We need a post that holds the lower limit switch of a vertical lift. It stands beside a steel wall, and all heights here are above the desk.

Two M4 screws at heights 53 and 87 clamp the post through slots in the wall, with 5 mm nylon spacers between wall and post. On the side away from the wall, a small switch plate bears on the post. Its bearing face must lie 24 mm from the wall. Two 2.9 mm tapping screws hold the plate at heights 124.5 and 136, both on the post's centreline. The switch's wires are tied to the post at 163.

The carriage presses only the switch's light spring, downward; buffers stop it 1 mm later. The base plate's top is at 39, and nothing moves over the post below 240. Indoors. One per year.

With the 5 mm spacers, a bearing face 24 mm from the wall leaves 19 mm for the post. That is a stock size, 19.05 mm (3/4 inch) square tube, so nothing has to be machined to thickness. The load is only a switch spring, and aluminium 6063 with a 1.5 mm wall is ample.

The tube is sawn to 135 mm and stands from 45 to 180. That clears the base plate by 6 mm and leaves 17 mm above the wire tie.

The two M4 screws pass through both walls in 4.5 mm holes. Each needs a sleeve inside the tube, or tightening would crush the walls. The switch plate's screws need only the near wall, so their 2.3 mm pilot holes go through that one alone and the screws cut their own thread. The post is deburred and painted.

The model, in FreeCAD:

```python
"""Lower post. The origin is in the middle of its lower end, 45 above the desk; z runs up and x away from the wall."""

import FreeCAD as App
import Part
from FreeCAD import Vector

CLEAR = {2: 2.4, 2.5: 2.9, 3: 3.4, 4: 4.5, 5: 5.5, 6: 6.6}  # clearance hole for each screw size
PILOT = {2.2: 1.7, 2.9: 2.3}  # pilot hole for each tapping screw
SLOT_Z0 = 699
SLOT_PITCH = 34
LIFT = (-186.5, 168)  # how far the carriage's foot goes down and up from CARRIAGE_FOOT before its buffers land
CARRIAGE_FOOT = 352
POST = 19.05
POST_WALL = 1.5
LOWER_POST = (45, 180)
LOWER_POST_SCREWS_Z = (SLOT_Z0 - 18 * SLOT_PITCH, SLOT_Z0 - 19 * SLOT_PITCH)
SWITCH = (10.3, 27.8, 15.9)  # V-size microswitch with the stock roller lever
ROLLER_TRIP = 7.6
TRIP_EARLY = 1  # the carriage runs head-on into each roller, and trips it this far before its buffers land
LOWER_SWITCH_Z = CARRIAGE_FOOT + LIFT[0] + TRIP_EARLY - ROLLER_TRIP - SWITCH[2] / 2
SWITCH_SLOTS_Z = (15, 26.5)


def both(width, centre=0):
    return centre - width / 2, centre + width / 2


def bores(d, x, heights):
    """Cylinders between two places along x, one at each height."""
    return [Part.makeCylinder(d / 2, x[1] - x[0], Vector(x[0], 0, z), Vector(1, 0, 0)) for z in heights]


def switch_slots(centre_z, way):
    """Heights of the two screws that hold a switch's plate; way is -1 for the lower switch, which lies the other way up."""
    return [centre_z + way * z for z in SWITCH_SLOTS_Z]


span = LOWER_POST
wall_screws_z = LOWER_POST_SCREWS_Z
plate_screws_z = switch_slots(LOWER_SWITCH_Z, -1)

length = span[1] - span[0]
inside = POST - 2 * POST_WALL
part = Part.makeBox(POST, POST, length, Vector(-POST / 2, -POST / 2, 0))
part = part.cut(Part.makeBox(inside, inside, length + 2, Vector(-inside / 2, -inside / 2, -1)))
part = part.cut(bores(CLEAR[4], both(POST), [z - span[0] for z in wall_screws_z]))
part = part.cut(bores(PILOT[2.9], (0, POST), [z - span[0] for z in plate_screws_z]))

result = part
Part.show(result)
```
